Dirty petrol falls from a tap into a cup and rises again, and this frame must hold a filter mesh across the rising path while keeping the two streams apart. The mesh is a 0.2 mm thick disc, 11.8 mm across with a 4.4 mm hole. Measured from the floor of the recess that holds the frame, 12.8 mm wide and 1.6 mm deep, a 4.8 mm down pipe runs 2.9 mm up, the clean fuel leaves upwards through a ring-shaped opening in that floor from 6.8 to 11.2 mm diameter, the cup's rim closes the recess mouth from 11.2 mm diameter outwards, the cup's floor is 23.4 mm down and the housing's mouth 12.6 mm down. Once a season a user pulls it out by hand for washing; 200,000 a year, -20 to 60 °C.

The frame must seal, grip and come out by hand, so it is nitrile, compression moulded round the mesh with both edges of the cloth buried.

The rim is 13.1 mm across and the top nipple 5.1 mm, each 0.3 mm over its hole, so the frame stays up when the cup is off. The rim is 2 mm thick in a 1.6 mm recess, and the cup squeezes it 20%. The nipple seals dirty fuel from clean.

A tube with a 3.5 mm bore leads fuel down and ends 16.5 mm below the recess floor. That leaves 6.9 mm above the cup's floor for sediment, and 3.9 mm standing out of the housing to pull on. Three 1 mm spokes cross the ring-shaped window, leaving about 52 mm² of mesh.

CAD program (CadQuery, mm):

```python
"""Screen frame. Its origin is on top of the rim. The nipple seals in the down pipe, and the tube leads the dirty fuel on into the cup."""

import cadquery as cq

PORT_D = 3.5
RECESS_D = 12.8
PIPE_BORE = 4.8
SCREEN_T, SCREEN_GRIP, WINDOW_D = 2, 0.3, 10.4
TUBE_D, TUBE_L, NIPPLE_L = 5.8, 14.5, 2.5  # the tube stands out of the socket as a handle
SPOKES, SPOKE_W = 3, 1
MESH_D, MESH_HOLE, MESH_T = 11.8, 4.4, 0.2


def turned(*corners):
    """A solid of revolution about the Z axis. Corners are (diameter, height)."""
    points = [(d / 2, h) for d, h in corners]
    return cq.Workplane("XZ").polyline(points).close().revolve(360, (0, 0, 0), (0, 1, 0))


def rod(*corners):
    """The same, closed to the axis at both ends."""
    return turned((0, corners[0][1]), *corners, (0, corners[-1][1]))


def make_mesh():
    return (
        cq.Workplane("XY", origin=(0, 0, -(SCREEN_T + MESH_T) / 2))
        .circle(MESH_D / 2)
        .circle(MESH_HOLE / 2)
        .extrude(MESH_T)
    )


rim, nipple, end = RECESS_D + SCREEN_GRIP, PIPE_BORE + SCREEN_GRIP, -SCREEN_T - TUBE_L
frame = turned((WINDOW_D, 0), (WINDOW_D, -SCREEN_T), (rim - 0.6, -SCREEN_T), (rim, 0.6 - SCREEN_T), (rim, -0.4), (rim - 0.5, 0))
tube = rod((TUBE_D - 0.3, end), (TUBE_D, -SCREEN_T), (TUBE_D, 0), (nipple, 0), (nipple, NIPPLE_L - 0.6), (nipple - 0.6, NIPPLE_L))
spokes = (
    cq.Workplane("XY")
    .polarArray((TUBE_D + WINDOW_D) / 4, 0, 360, SPOKES)
    .rect((WINDOW_D - TUBE_D) / 2 + 0.6, SPOKE_W)
    .extrude(-SCREEN_T)
)
port = rod((PORT_D + 0.2, end), (PORT_D, -SCREEN_T / 2), (PORT_D, NIPPLE_L))

result = frame.union(spokes).union(tube).cut(port).cut(make_mesh())
```
